Each arm of a six-rotor drone is a 30 mm thin-walled tube, held between two decks by two clamps 58 mm apart, and this piece is the half of a clamp that lies between the tube and one deck. Measured from the tube's axis, the deck's face is 20 mm away, M4 bolts pass through both decks 19 mm to either side, a 3 mm dowel stands 6 mm out of the deck at 12.5 mm to one side, and at one place per arm a 3 mm key is driven through deck and clamp on the centre line into the tube. At full thrust the outer clamp is pushed up with 1.9 kN; there is room for 20 mm along the tube, everything gets wet, and 2,400 halves are needed a year.

One shape should serve above and below, at the inner and the outer place, since 2,400 identical halves share one jig. So every half has the centre hole for the key, although only one in four uses it.

It is milled from 6061 flat bar, 46 mm wide and 16 mm thick. At 1.9 kN the tube's wall then sees 1,900 / (30 × 16) = 4 MPa. Each half is 19.5 mm high, which leaves a 1 mm gap between the two; the bolts therefore close on the tube and not on the clamp. The seat is bored to 30.1 mm, with a small lead-in at both ends for the tube.

The 4.5 mm bolt holes stand close to the tube: 1.7 mm of metal remains between hole and seat. Both dowel holes are reamed to 2.98 mm for a press fit. The one to the side is 7 mm deep, so the dowel never bottoms.

The part in CadQuery (millimetres):

```python
"""Root clamp. One half of a tube clamp: the tube's axis is z, the plate lies at -y."""

import cadquery as cq

TUBE_D = 30
CLEAR = {2.5: 2.9, 3: 3.4, 4: 4.5, 5: 5.5}  # ISO 273 medium clearance holes
TUBE_SEAT = TUBE_D + 0.1
DOWEL_PRESS = 0.02  # a reamed hole under its m6 dowel
FRAME_GAP = 40  # between the plates
CLAMP_T = 16
CLAMP_W = 46
CLAMP_SPLIT = 1
CLAMP_BOLT_Y = 19
DOWEL_D = 3
DOWEL_L = 8
CLAMP_DOWEL_Y = 12.5


def tube_seat(d, length, size=0.5):
    """The tube's bore, with a lead-in at each end."""
    r = d / 2
    end = length / 2
    return (
        cq.Workplane("XZ")
        .polyline([
            (0, -end),
            (r + size, -end),
            (r, -end + size),
            (r, end - size),
            (r + size, end),
            (0, end),
        ])
        .close()
        .revolve(360, (0, 0), (0, 1))
    )


clamp = (
    cq.Workplane("XY", origin=(0, -(FRAME_GAP + CLAMP_SPLIT) / 4, 0))
    .box(CLAMP_W, (FRAME_GAP - CLAMP_SPLIT) / 2, CLAMP_T)
    .edges("|Z")
    .fillet(1)
    .cut(tube_seat(TUBE_SEAT, CLAMP_T))
)

clamp = (
    clamp.copyWorkplane(cq.Workplane("XZ", origin=(0, -FRAME_GAP / 2, 0)))
    .pushPoints([(-CLAMP_BOLT_Y, 0), (CLAMP_BOLT_Y, 0)])
    .hole(CLEAR[4], FRAME_GAP / 2)
)
clamp = (
    clamp.copyWorkplane(cq.Workplane("XZ", origin=(0, -FRAME_GAP / 2, 0)))
    .pushPoints([(0, 0)])
    .hole(DOWEL_D - DOWEL_PRESS, FRAME_GAP / 2)
)
clamp = (
    clamp.copyWorkplane(cq.Workplane("XZ", origin=(0, -FRAME_GAP / 2, 0)))
    .pushPoints([(CLAMP_DOWEL_Y, 0)])
    .hole(DOWEL_D - DOWEL_PRESS, DOWEL_L - 1)
)

result = clamp
```
